- Job: ties two corner posts together at the bottom of a robot cell's cabinet, front and rear.
- The posts' faces are 826 mm apart. Each has a vertical slot, 8.2 wide at the lips, 4.5 behind the face to the back of the lips, with room for an M8 button head. A 7 mm hole runs through each post in line with the rail's core, 20 mm above the post's foot, and lets a key reach that head from outside.
- A floor sheet lies on top, 40 mm above the posts' feet. From the rail's middle, its M5 screws are at -300 and +300 at the front, and at -300 only at the rear.
- At the rear, the foot of the electrics plate also stands on it, with M5 screws at -90 and +310.
- A cover sheet has one M5 screw at the middle of the outer face.
- Load: about 150 N of electrics, taken at mid-span.
- Dry, indoors. 120 a year, front and rear alike.

The front and rear rails carry different screws, yet should be one piece. A slotted 40 x 40 profile in 6063-T6 settles that: nuts slide to any of the listed positions, so the rail needs no cross holes.

It is sawn to 826 and its core tapped M8, 22 deep, at both ends. An M8 x 20 screw gripping behind the post's 4.5 mm lips enters by 15.5, which leaves thread to spare for tightening.

The second moment of area is about 113,000 mm⁴. With 150 N at mid-span and hinged ends, it bends 150 x 826³ / (48 x 70,000 x 113,000) = 0.2 mm, so the electrics stand steady without a support below.

The model, in CadQuery:

```python
"""Width rail. It runs along z from one end, so its middle is at z = 413; +y is up in the cabinet."""

import cadquery as cq

PROFILE, PROFILE_R, CORE_D = 40, 4, 6.8  # slotted profile, series 40, slot 8
SLOT_W, SLOT_LIP, SLOT_ROOM, SLOT_WING, SLOT_FLOOR_W, SLOT_DEPTH = 8.2, 4.5, 20.4, 7.7, 10, 12.7
CORNER_VOID, CORNER_VOID_AT = 5, 15
END_TAP = 22
HALF = PROFILE / 2
WIDTH_RAIL = 826


def slot_points():
    """One slot of the profile, in the face y = HALF, from +x to -x."""
    half = [(SLOT_W / 2, HALF), (SLOT_W / 2, HALF - SLOT_LIP), (SLOT_ROOM / 2, HALF - SLOT_LIP), (SLOT_ROOM / 2, HALF - SLOT_WING), (SLOT_FLOOR_W / 2, HALF - SLOT_DEPTH)]
    return half + [(-x, y) for x, y in reversed(half)]


length = WIDTH_RAIL

bar = cq.Workplane("XY").rect(PROFILE, PROFILE).extrude(length).edges("|Z").fillet(PROFILE_R)

slot = cq.Workplane("XY").polyline(slot_points()).close().extrude(length)
for turn in (0, 90, 180, 270):
    bar = bar.cut(slot.rotate((0, 0, 0), (0, 0, 1), turn))

corner_voids = (
    cq.Workplane("XY")
    .rarray(2 * CORNER_VOID_AT, 2 * CORNER_VOID_AT, 2, 2)
    .rect(CORNER_VOID, CORNER_VOID)
    .extrude(length)
    .edges("|Z")
    .fillet(1)
)
core = cq.Workplane("XY").circle(CORE_D / 2).extrude(length)
bar = bar.cut(corner_voids).cut(core)

tap = cq.Workplane("XY").circle(8 / 2).extrude(END_TAP)
bar = bar.cut(tap).cut(tap.translate((0, 0, length - END_TAP)))

result = bar
```
